All supply to a machine tending arm enters through one panel on its cast base, and 300 panels a year are needed. The panel closes an opening of 170 × 104 mm in a milled seat 150 mm high, 209 mm wide at the top and 220 mm at the bottom, which has M5 threads at (±91, ±59) and (0, ±59), measured from the opening's centre, with x to the left and y down as seen from outside. It carries a power connector at (0, −26), with a body of 110 × 33 mm and M4 screws on 130 × 32, and a signal connector at (−30, 26), with a body of 63 × 33 mm and M4 screws on 83 × 32. An M12 air union stands at (70, 26) and an M5 earth stud at (44, 26). Fitters push the plugs in by hand, and coolant mist must stay out of the box.

This is a flat panel with many openings, so it is laser-cut from sheet, with no press tool to pay for. Steel S235 takes threads and an earth connection well.

The thickness follows from the threads. In 4 mm, the connectors' M4 screws get 4 / 0.7 = 5.7 turns and the M5 earth stud gets 5, so the connectors need no loose nuts behind the panel. The threads are tapped in a jig.

At 196 × 132 mm the plate overlaps the opening by 13 mm at the ends and 14 mm along the sides, which leaves a continuous land for sealant. Six 5.5 mm holes take the M5 screws; the middle pair halves the free length of the long edges.

The cut-outs are 112 × 35 and 65 × 35 mm, 1 mm clear of the connector bodies all round. The union's hole is 12.5 mm. The outer corners have a radius of 6 mm. Powder coating protects the steel from coolant. The threads are plugged before coating, and a circle of 14 mm round the earth stud is masked on the inner face, because the coat would insulate the earth terminal that is clamped there.

CAD program (CadQuery, mm):

```python
"""Connector plate."""

import cadquery as cq

CLEAR = {3: 3.4, 4: 4.5, 5: 5.5, 6: 6.6, 8: 9, 10: 11, 12: 13.5, 16: 18}


def grid(x, y):
    return [(x, y), (-x, y), (-x, -y), (x, -y)]


PANEL = (196, 132)
PANEL_T = 4
PANEL_SCREWS = [*grid(91, 59), (0, 59), (0, -59)]
CONNECTORS, CONNECTOR_SIZES, CONNECTOR = [(0, -26), (-30, 26)], [(112, 130), (65, 83)], (43, 35, 32, 5, 29)  # sizes 24B and 10B: lengths of cut-out and screw pattern; their widths, flange, height
INLET_AT = (70, 26)
INLET_D = 12
EARTH_AT = (44, 26)
PANEL_TAPS = [(x + a, y + b) for (x, y), (_, span) in zip(CONNECTORS, CONNECTOR_SIZES) for a, b in grid(span / 2, CONNECTOR[2] / 2)]

plate = cq.Workplane("XY").rect(*PANEL).extrude(PANEL_T).edges("|Z").fillet(6)

for at, (length, _) in zip(CONNECTORS, CONNECTOR_SIZES):
    cutout = cq.Workplane("XY").center(*at).rect(length, CONNECTOR[1]).extrude(PANEL_T).edges("|Z").fillet(3)
    plate = plate.cut(cutout)

plate = (
    plate.faces(">Z").workplane(origin=(0, 0, PANEL_T))
    .pushPoints(PANEL_SCREWS).hole(CLEAR[5])
    .pushPoints([INLET_AT]).hole(INLET_D + 0.5)
    .pushPoints(PANEL_TAPS).hole(4)
    .pushPoints([EARTH_AT]).hole(5)
)

result = plate
```
